The handwheel unit of a CNC machine hangs on the side of its control cabinet, and its coiled cord needs a place to be looped up off the floor.

- The wall is vertical painted steel sheet, 1.9 mm thick. The hook's centreline is 75 mm behind the cabinet's front edge.
- The handwheel unit's near side is 52 mm further back, and must stay free to be lifted off.
- The cord is 18 mm across its coils. It must drop in from above with one hand and not jump out when the machine shakes.
- Someone may pull on the cord with 100 N.
- No edge may cut the cord's sheath.
- One per machine, 150 a year.

The cord goes in from above, so the hook is a strip bent twice: a foot flat on the wall, a shelf standing out from it, and an arm turned up.

Between wall and arm there are 29 mm, room for one 18 mm turn of cord with 11 mm to spare. The arm rises 29 mm above the shelf, well over the cord, so shaking doesn't throw it out.

The strip is 22 mm wide and 4.76 mm thick S235. A 100 N pull straight out at the arm's tip bends the strip hardest where the foot leaves the wall, 39 mm below the tip, and makes 3.9 N m there. On a modulus of 77.5 mm³, with the edges rounded, that is about 50 MPa. The foot is welded to the wall below the shelf, so no screw goes through into the cabinet.

The bends have a 5 mm inside radius, but the cord lies across the strip and hangs down over its two long edges. Left square, these could cut the sheath, and powder coating is thinnest on a sharp corner. So all the strip's edges are rounded to a 2 mm radius before the hook is welded on and coated. The rounding runs on round the foot, where the weld fills it on the wall's side.

The part in FreeCAD (millimetres):

```python
"""Cable hook. The wall's face is z = 0, with z pointing out of it and y up; the hook's centreline is x = 0."""

import FreeCAD as App
import Part
from FreeCAD import Vector

SKIN, STOUT = 1.9, 3.04  # 14 and 11 gauge sheet
PLATE_5 = 4.76
PLATE_6 = 6.35
BEND_R = {SKIN: 2, STOUT: 3.5, PLATE_5: 5, PLATE_6: 8}


def both(half, middle=0):
    return (middle - half, middle + half)


ALONG = Vector(1, 0, 0)


def fold(points, t, limits):
    """Bent sheet that runs along x. The points trace one face across it; the metal lies to their left."""
    r = BEND_R[t]
    face = [Vector(limits[0], y, z) for y, z in points]
    lefts = [ALONG.cross(b - a).normalize() for a, b in zip(face, face[1:])]
    front = [[face[0]]]
    back = [[face[0] + lefts[0] * t]]
    for p, a, b in zip(face[1:-1], lefts, lefts[1:]):
        # the bend's centre lies to the left of the face or, if negative, to its right
        offset = r + t if a.cross(b).x > 0 else -r
        centre = p + (a + b) * (offset / (1 + a.dot(b)))
        normals = (a, (a + b).normalize(), b)
        front.append([centre - n * offset for n in normals])
        back.append([centre - n * (offset - t) for n in normals])
    front.append([face[-1]])
    back.append([face[-1] + lefts[-1] * t])

    outline = front + [stop[::-1] for stop in back[::-1]]
    edges = []
    for stop, following in zip(outline, outline[1:] + outline[:1]):
        if len(stop) == 3:
            edges.append(Part.Arc(*stop).toShape())
        edges.append(Part.LineSegment(stop[-1], following[0]).toShape())
    return Part.Face(Part.Wire(edges)).extrude(ALONG * (limits[1] - limits[0]))


piece = fold([(20, 34), (-14, 34), (-14, PLATE_5), (-38, PLATE_5)], PLATE_5, both(11))

# the outlines of both sides, and the strip's two ends, but not the lines where its bends begin
rim = [
    e for e in piece.Edges
    if abs(e.CenterOfMass.x) > 10 or e.CenterOfMass.y < -37.9 or e.CenterOfMass.y > 19.9
]
piece = piece.makeFillet(2, rim)  # spares the cord's sheath

result = piece
Part.show(result)
```
